- Fixed end of a furnace's relief line: gas arrives by a flexible hose and leaves upward into the site's vent pipe.
- Datum: the centre of its seat, a level steel plate 6 thick with a round end of Ø70.
- Hose side: an adaptor with a G3/4 stud 14 long, an 18 mm bore and a hexagon 32 across flats. Its axis is level, 42 above the seat.
- Site side: a G3/4 pipe, vertical, over the seat's centre.
- It carries ammonia, its split products and nitrogen, possibly hot, at no more than 42 mbar. The largest steady flow is a purge of 6 m³/h.
- The hose moves whenever the furnace's lid lifts or swings, and the site's fitter tightens a pipe into the part. Neither may loosen it.
- Make 60 a year.

The part is an elbow that must also be an anchor, so it is a solid block welded to its plate instead of a pipe fitting. It is 316, because ammonia attacks brass. At 60 a year it is milled from bar.

It is 40 mm square, which leaves 6.8 mm of wall beside a G3/4 thread. Its corners lie 28 mm from the centre, so 7 mm of the plate's round end remains for the weld.

Both ports are tapped 17 deep. A Ø20 bore joins them: 6 m³/h / 314 mm² = 5.3 m/s, which costs almost no pressure. The bore stops at the side port, and the 29 mm below it is solid, so no gas reaches the weld.

With the port's axis 42 up, the adaptor's hexagon clears the plate by 23 mm, enough for a spanner. The height of 85 keeps the end of the site's pipe 13 mm above the adaptor's stud.

CAD program (OpenSCAD, mm):

```openscad
// Vent block.

$fn = 96;

RELIEF_PORT_BORE = 20;
VENT_BLOCK_W = 40;
VENT_BLOCK_H = 85;
VENT_BLOCK_PORT_Z = 42;
G34 = 26.441;
G34_DEEP = 17;
G34_PITCH = 1.814;
G34_CORE = 24.6;  // core hole
eps = 0.01;

function core_depth(pitch, depth) = depth + ceil(3 * pitch);

// A blind thread along -z; its core hole runs on for three pitches.
module tapped_hole(d, pitch, core, depth) {
    translate([0, 0, -depth])
        cylinder(d = d, h = depth + eps);
    translate([0, 0, -core_depth(pitch, depth)])
        cylinder(d = core, h = core_depth(pitch, depth));
}

// The bore from the top down to the side port, with its conical end.
module relief_bore() {
    r = RELIEF_PORT_BORE / 2;
    point = r * tan(20);  // the drill's point
    translate([0, 0, VENT_BLOCK_PORT_Z])
        rotate_extrude()
            polygon([
                [0, -point],
                [r, 0],
                [r, VENT_BLOCK_H - VENT_BLOCK_PORT_Z],
                [0, VENT_BLOCK_H - VENT_BLOCK_PORT_Z]
            ]);
}

difference() {
    translate([-VENT_BLOCK_W / 2, -VENT_BLOCK_W / 2, 0])
        cube([VENT_BLOCK_W, VENT_BLOCK_W, VENT_BLOCK_H]);

    translate([0, 0, VENT_BLOCK_H])
        tapped_hole(G34, G34_PITCH, G34_CORE, G34_DEEP);
    translate([VENT_BLOCK_W / 2, 0, VENT_BLOCK_PORT_Z])
        rotate([0, 90, 0])
            tapped_hole(G34, G34_PITCH, G34_CORE, G34_DEEP);

    relief_bore();
}
```
